Design the part that carries a gear hobbing machine's main motor on the bed's cast-iron shelf and lets its belt be tensioned.

The motor is an IEC 160L, 155 kg. Its foot holes take M12 and form a 254 × 254 mm square, the first pair 108 mm behind the shaft's shoulder. The feet are 20 mm thick and reach 155 mm either side of the shaft's axis, which is 160 mm above them. The belt pulls nearly level, square to that axis, and needs at least 50 mm of adjustment in that direction. The middle of its pulley is 69 mm ahead of the shaft's shoulder.

The shelf is flat and may be tapped. From the axis in its middle position it is free for 319 mm toward the belt's other pulley and 330 mm away from it, adjustment included.

At starting, allow twice the belt's working force: 2 × 194 N m / 0.08 m = 4.9 kN. It stands indoors. We need 20 a year.

Motor and plate slide together, so the motor's own bolts stay tight while the belt is set. The plate is cut by laser from 25 mm S235 and tapped; it measures 370 × 580 mm.

Four M12 holes match the motor's feet. A 40 mm bolt through a 20 mm foot leaves 20 mm of thread in the plate, enough in mild steel, and no nuts are needed underneath.

Four slots for M16 bolts run in the belt's direction, 230 mm either side of the axis. There the bolts stand outside the feet, where a spanner reaches them. Each slot is 70 mm long, which gives a 16 mm bolt 54 mm of travel. At either end of it the plate's edge is 317 mm from the middle position, inside the free room.

Friction holds the setting. The belt pulls 69 + 235 = 304 mm ahead of the bolts' middle, so its 4.9 kN also twist the plate, with 4.9 × 0.304 = 1.5 kN m. The bolts stand 145 mm before and behind that middle and 230 mm to either side, and the squares of their four distances from it add up to 0.296 m². The front pair carries most: 4.9 / 4 + 1.5 × 0.145 / 0.296 = 1.96 kN along the slot and 1.5 × 0.23 / 0.296 = 1.17 kN across it, together 2.3 kN. Each must therefore press with 2.3 / 0.15 = 15 kN, which is still little for an M16. A washer goes under each head, which would otherwise rest on only 3 mm either side of the slot and dig in.

The part in CadQuery (millimetres):

```python
"""Motor plate."""

import cadquery as cq


def both(half, middle=0):
    return middle - half, middle + half


def grid(us, vs):
    return [(u, v) for u in us for v in vs]


CLEARANCE = {4: 4.5, 5: 5.5, 6: 6.6, 8: 9, 10: 11, 12: 13.5, 16: 17.5, 20: 22, 24: 26}
MOTOR_PLATE_T = 25
MOTOR_BOLTS = grid((108, 362), both(127))  # M12, tapped through
MOTOR_PLATE_BOLTS = grid((90, 380), both(230))  # M16

plate = (
    cq.Workplane("XY")
    .box(420 - 50, 2 * 290, MOTOR_PLATE_T, centered=(False, True, False))
    .translate((50, 0, -MOTOR_PLATE_T))
    .edges("|Z")
    .fillet(15)
    .faces(">Z")
    .workplane(origin=(0, 0, 0))
    .pushPoints(MOTOR_PLATE_BOLTS)
    .slot2D(70, CLEARANCE[16], 90)  # belt take-up
    .cutThruAll()
    .pushPoints(MOTOR_BOLTS)
    .hole(12)
)

result = plate
```
